Both legs at each end of the rover swing on shafts held by the bulkhead on one side. Your plate holds their other ends. Widths are from the centre line, heights from the ground.

- Four flanged bushes, 10 mm outside with a 6 mm shank, at ±96 and heights 296 and 346. They must line up with the bulkhead's. Each takes up to 400 N.
- Four posts from the bulkhead, at ±40, height 354, and ±24, height 258. Each ends in a pilot 7.94 mm across and 2 long, with an M5 thread.
- A nose cover round the plate, 2.5 mm thick. Its outside corners are (±72, 374), (±122, 352), (±122, 288) and (±52, 243). Two M3 screws come up through its underside at ±36 and need a thread.

The rover is short of mass margin. Dusty, dry. Four a year.

What matters here is where the four bush bores lie relative to the four posts; the rest is a flat plate. I cut the outline from 5052 sheet by laser, then bore bushes and post seats on the mill in one set-up, so their positions don't depend on the laser.

Thickness is 6 mm, the length of the bush shank. At 400 N the pressure in a bore is 400 / (10 × 6) = 7 MPa, so nothing thicker is needed. Each post gets an 8 mm seat, 2.5 deep, for its pilot, and a 5.5 mm hole for its screw.

The outline follows the cover 3.3 mm inside its outer face, which leaves 0.8 mm to its wall. The lower edge has two M3 threads for the cover. Between the bores I take out a window 156 mm wide and 66 high, which saves about 0.15 kg and stays more than 9 mm away from every seat.

The model, in FreeCAD:

```python
"""Nose plate."""

import math

import FreeCAD as App
import Part
from FreeCAD import Vector

PIVOT_PITCH = 50
INNER_X, LOWER_Z = 96, 296
UPPER_Z = LOWER_Z + PIVOT_PITCH
PRINT_GAP = 0.3
LEAD_IN = 0.5
PITCH = {2.5: 0.45, 3: 0.5, 4: 0.7, 5: 0.8, 8: 1.25}
CLEAR = {2.5: 2.9, 3: 3.4, 4: 4.5, 5: 5.5}
PIVOT_BUSH = (8, 10, 15, 7)
NOSE_PLATE_T = 6
POST_PILOT = (8, 2)
POSTS = [(40, 354), (24, 258)]
NOSE = [(72, 374), (122, 352), (122, 288), (52, 243)]
SHELL = 2.5
COVER_SCREW_X = 36


def both(half):
    """A whole outline from its +x half."""
    return [*half, *((-x, z) for x, z in reversed(half))]


def pairs(half):
    return [(s * x, z) for x, z in half for s in (-1, 1)]


def inset(points, by):
    """A convex outline with each side moved inward."""
    ring, out = [Vector(x, 0, z) for x, z in points], []
    middle = sum(ring, Vector()) * (1 / len(ring))
    for a, b, c in zip(ring[-1:] + ring, ring, ring[1:] + ring[:1]):
        normals = [Vector(-d.z, 0, d.x).normalize() for d in (b - a, c - b)]
        m, n = [v if v.dot(middle - b) > 0 else v * -1 for v in normals]
        p = b + (m + n) * (by / (1 + m.dot(n)))
        out.append((p.x, p.z))
    return out


def outline(points, radius):
    """A polygon in the XZ plane; radius rounds its corners."""
    ring, arcs = [Vector(x, 0, z) for x, z in points], []
    for a, b, c in zip(ring[-1:] + ring, ring, ring[1:] + ring[:1]):
        u, v = (a - b).normalize(), (c - b).normalize()
        half = u.getAngle(v) / 2
        reach = radius / math.tan(half)
        middle = b + (u + v).normalize() * (radius / math.sin(half) - radius)
        arcs.append((b + u * reach, middle, b + v * reach))
    edges = []
    for arc, following in zip(arcs, arcs[1:] + arcs[:1]):
        edges.append(Part.Arc(*arc).toShape())
        edges.append(Part.LineSegment(arc[2], following[0]).toShape())
    return Part.Face(Part.Wire(edges))


def drilled(d, depth, origin, way):
    """A bore from origin into the part; way points out of its mouth."""
    return Part.makeCylinder(d / 2, depth, origin, way * -1)


def tapped(m, depth, origin, way):
    """A blind thread with its core hole three pitches deeper."""
    return [
        drilled(m, depth, origin, way),
        drilled(m - PITCH[m], depth + 3 * PITCH[m], origin, way),
    ]


def lead_in(d, origin, way, size=LEAD_IN):
    """The chamfer at the mouth of a bore."""
    return Part.makeCone(d / 2 + size + 0.1, d / 2 - 0.1, size + 0.2, origin + way * 0.1, way * -1)


PIVOTS = pairs([(INNER_X, LOWER_Z), (INNER_X, UPPER_Z)])


def post_seat(thickness, origin, way):
    return [
        drilled(CLEAR[5], thickness, origin, way),
        drilled(POST_PILOT[0], POST_PILOT[1] + 0.5, origin, way),
        lead_in(POST_PILOT[0], origin, way),
    ]


def nose_plate_outline():
    return inset(both(NOSE), SHELL + PRINT_GAP + 0.5)


low = min(z for _, z in nose_plate_outline())
through = Vector(0, -NOSE_PLATE_T, 0)
back = Vector(0, 1, 0)

plate = outline(nose_plate_outline(), 4).extrude(through)
plate = plate.cut(outline(both([(78, 340), (78, 292), (44, 274)]), 8).extrude(through))

holes = []
for x, z in PIVOTS:
    holes.append(drilled(PIVOT_BUSH[1], NOSE_PLATE_T, Vector(x, 0, z), back))
    holes.append(lead_in(PIVOT_BUSH[1], Vector(x, 0, z), back))
for x, z in pairs(POSTS):
    holes += post_seat(NOSE_PLATE_T, Vector(x, 0, z), back)
for s in (-1, 1):
    holes += tapped(3, 7, Vector(s * COVER_SCREW_X, -NOSE_PLATE_T / 2, low), Vector(0, 0, -1))
for hole in holes:
    plate = plate.cut(hole)

result = plate.removeSplitter()
Part.show(result)
```
